A toy robot's left shoe has a window in its top that glows. Please design the piece that fills it.

Datum: the centre of the robot's ball-shaped body; the shoe's middle lies 23.5 mm to the left.

- The window's sill is 38.1 mm below the datum, where the shoe's outside is 37 mm forward. It is 16.8 mm wide there, with 2 mm corners, and its sides splay 4° upward. Its back edge is 20 mm forward.
- The shoe's surface rises from the sill to 31 mm forward at 33 mm below, and 26 mm forward at 31 mm below. Its wall is 1.3 mm thick.
- The body, a ball of radius 49.5 mm, sits down on the shoe afterwards and closes the window from above.
- A 3 mm LED stands 26 mm forward, its tip 38.1 mm below the datum.

The piece must not come out in an 850 mm drop or under a child's nails. We make 200,000 a year, and sonic welding is not available.

Light has to spread over the window without showing the LED as a point, so I mould the lens in translucent ABS, which also takes the same cement as the shoe.

The outside follows the shoe's surface but lies 0.15 mm inside it, so that no edge stands out for a nail. The sides keep 0.1 mm to the window. The piece is hollow underneath: a front wall of about 1.15 mm, and a roof of about 1.25 mm that follows the ball 0.1 mm below it. The roof passes just over the LED's tip.

Cement alone is a poor guard against prying. A hook, 8 mm wide and 1.2 mm thick, hangs 4.2 mm below the sill behind the toe's wall, so the lens can't be pulled forward. It goes in from above, and once the ball sits on the shoe it can't go back up. The space between hook and front wall is left solid, which gives the hook a strong root.

The model, in CadQuery:

```python
"""Left foot lens."""

import math
import cadquery as cq

DRAFT = 0.7
FAR = 60  # beyond every piece of the body
BELLY_R = 49.5
PLAY = 0.1
FOOT_X = 23.5
SHOE = [(-56, -38.1, 14.5, 15.7), (-50, -37.9, 14, 15.4), (-45, -37.8, 13, 15), (-41.5, -37.6, 12, 14.3), (-38.3, -37, 10, 12.9), (-35.4, -34.8, 7, 10.8), (-33, -31, 3, 8.3), (-31.3, -25.8, -2, 5.6)]  # z, toe, heel, half width
SHOE_FULL = 3.5
SHOE_WALL = 1.3
LENS_HALF, LENS_SILL, LENS_BACK, LENS_CORNER = 8.4, -38.1, -20, 2
LENS_HOOK, HOOK_Z = (-4, 4, -35.1, -33.9), -42.3  # hangs behind the toe's wall, so that the belly traps the lens


def growth(z0, z1, draft=DRAFT):
    return abs(z1 - z0) * math.tan(math.radians(draft))


def block(span, tip, root, draft=DRAFT):
    """A rib, wall or pocket along Z, hanging from its root: span at its tip, and wider toward its root."""
    x0, x1, y0, y1 = span
    grow = growth(tip, root, draft)
    plane = cq.Plane(((x0 + x1) / 2, (y0 + y1) / 2, root), (1, 0, 0), (0, 0, -1))
    return (
        cq.Workplane(plane)
        .rect(x1 - x0 + 2 * grow, y1 - y0 + 2 * grow)
        .extrude(root - tip, taper=draft)
    )


def oval(center, a, b, full):
    """A closed section with half axes a and b: an ellipse if full is 2."""
    bent = lambda v: math.copysign(abs(v) ** (2 / full), v)
    turns = [math.pi * (k + 0.5) / 10 for k in range(20)]
    points = [cq.Vector(*center) + cq.Vector(a * bent(math.sin(t)), b * bent(math.cos(t)), 0) for t in turns]
    return cq.Wire.assembleEdges([cq.Edge.makeSpline(points, periodic=True)])


def normals(profile):
    """Unit normals to the right of an open chain of points."""
    runs = [cq.Vector(profile[min(k + 1, len(profile) - 1)]) - cq.Vector(profile[max(k - 1, 0)]) for k in range(len(profile))]
    return [cq.Vector(v.y, -v.x, 0).normalized() for v in runs]


def shoe(inset=0.0):
    """The left shoe's body, or one that lies inset inside it."""
    sections = []
    for (z, toe, heel, half), n in zip(SHOE, normals([(row[3], row[0]) for row in SHOE])):
        lean = inset * n.x
        sections.append(oval((FOOT_X, (toe + heel) / 2, z - inset * n.y), half - lean, (heel - toe) / 2 - lean, SHOE_FULL))
    return cq.Workplane(obj=cq.Solid.makeLoft(sections))


def belly(gap):
    """The ball, larger by gap all round; behind its centre it runs straight on as a cylinder."""
    r = BELLY_R + gap
    return (
        cq.Workplane("YZ")
        .moveTo(0, r)
        .threePointArc((-r * math.sqrt(0.5), r * math.sqrt(0.5)), (-r, 0))
        .lineTo(FAR, 0)
        .lineTo(FAR, r)
        .close()
        .revolve(360, (0, 0, 0), (1, 0, 0))
    )


def lens_notch(gap=0.0):
    """The opening in the top of the shoe that the lens fills."""
    half, sill, top = LENS_HALF - gap, LENS_SILL + gap, -25
    wide = half + growth(sill, top, 4)
    behind = (
        cq.Workplane(cq.Plane((0, LENS_BACK - gap, sill), (1, 0, 0), (0, 1, -0.07)))
        .rect(4 * FAR, 4 * FAR)
        .extrude(FAR)
    )
    return (
        cq.Workplane("XZ")
        .polyline([(FOOT_X - half, sill), (FOOT_X + half, sill), (FOOT_X + wide, top), (FOOT_X - wide, top)])
        .close()
        .extrude(FAR)
        .edges("|Y")
        .edges("<Z")
        .fillet(LENS_CORNER - gap)
        .cut(behind)
    )


def shoe_room():
    return shoe(SHOE_WALL).cut(belly(SHOE_WALL + 0.05))


def make_left_foot_lens():
    x0, x1, y0, y1 = LENS_HOOK
    root = block((FOOT_X + x0, FOOT_X + x1, -FAR, y1), HOOK_Z, -25)
    hook = block((FOOT_X + x0, FOOT_X + x1, y0, y1), HOOK_Z, LENS_SILL + PLAY)
    return (
        shoe(0.15)
        .intersect(lens_notch(PLAY))
        .cut(belly(0.1))
        .cut(shoe_room().cut(root))
        .union(hook)
    )


result = make_left_foot_lens()
```
